A bought gearmotor hangs in a display case and turns a sphere in front of it. We need the part between motor, sphere and hanging wire. Five a year.

Datum: the centre of the motor's 28 mm round face; y up.

- Motor: a boss 9 mm across and 1.5 mm high at y = 8, concentric with the output shaft. Two ears, 7 mm wide and 0.8 mm thick, have 4.2 mm holes at x = ±17.5. M3 x 3 screws come from behind the ears.
- Sphere: turns on a self-clinching M3 standoff, 4.2 mm across, at the datum. Its distance from the shaft sets a gear mesh that tolerates 0.1 mm too close and 0.25 mm too far.
- The sphere's shell begins 3 mm in front of the motor's face.
- Hanger: a 1.2 mm wire with a leg on each side, rising from the ears toward points at x = ±72, y = 92.
- Load: 15 N down on the standoff, 9 mm in front of the motor's face.
- The motor must come off while sphere and wire stay.

The gear mesh depends on the distance from standoff to shaft, so one flat part should hold both. I laser-cut it from 2 mm galvanised steel, which takes a clinched standoff and 2 mm of M3 thread, and leaves 1 mm of air to the shell. The precise holes are then drilled in one jig.

A 9.1 mm hole fits the boss and alone locates the motor. The ears' 4.2 mm holes are loose on M3 screws and only clamp. The boss is lower than the plate is thick, so it does not stand proud. The screws thread into the plate from the motor's side, so the motor comes away and leaves the plate hanging.

The outline follows the 28 mm face and the ears. From each ear an arm rises 7 mm along the line of the wire, to a 3.4 mm eye, so the pull runs straight through the arm.

The weak place is the 1.35 mm web between the standoff's hole and the boss's. A plug must fill the boss's hole during clinching.

CAD program (CadQuery, mm):

```python
"""Motor plate. Screwed to the ears of a 28BYJ-48, whose boss sets the centre distance of the transfer gears."""

import math
import cadquery as cq

CASE_H = 310
CASE_D = 140
PANEL_T = 5
AXIS_Z = 213
M3 = 3
M3_HOLE_D = 3.4
WIRE_BEND_R = 2
CAN_D = 28
EAR_PITCH = 35
EAR_W = 7
SHAFT_OFFSET = 8
BOSS_D = 9
BOSS_PLAY = 0.1
MOTOR_PLATE_T = 2
EYE_REACH = 7
AXLE_D = 4.2

ROOF_UNDER = CASE_H - PANEL_T - AXIS_Z
ROOF_EDGE = CASE_D / 2 + WIRE_BEND_R
EAR = cq.Vector(EAR_PITCH / 2, 0)
EAR_TO_ROOF = (cq.Vector(ROOF_EDGE, ROOF_UNDER) - EAR).normalized()
EYE_HOLE = EAR + EAR_TO_ROOF * EYE_REACH

eye_middle = (EAR + EYE_HOLE) * 0.5
eye_angle = math.degrees(math.atan2(EAR_TO_ROOF.y, EAR_TO_ROOF.x))
eye = (
    cq.Workplane("XY")
    .center(eye_middle.x, eye_middle.y)
    .slot2D(EYE_REACH + EAR_W, EAR_W, eye_angle)
    .extrude(MOTOR_PLATE_T)
)

plate = (
    cq.Workplane("XY")
    .circle(CAN_D / 2)
    .extrude(MOTOR_PLATE_T)
    .union(cq.Workplane("XY").rect(EAR_PITCH, EAR_W).extrude(MOTOR_PLATE_T))
    .union(eye)
    .union(eye.mirror("YZ"))
    .faces(">Z")
    .workplane(origin=(0, 0, 0))
    .hole(AXLE_D)
    .pushPoints([(0, SHAFT_OFFSET)])
    .hole(BOSS_D + BOSS_PLAY)
    .pushPoints([(-EAR_PITCH / 2, 0), (EAR_PITCH / 2, 0)])
    .hole(M3)
    .pushPoints([(-EYE_HOLE.x, EYE_HOLE.y), (EYE_HOLE.x, EYE_HOLE.y)])
    .hole(M3_HOLE_D)
)

result = plate
```
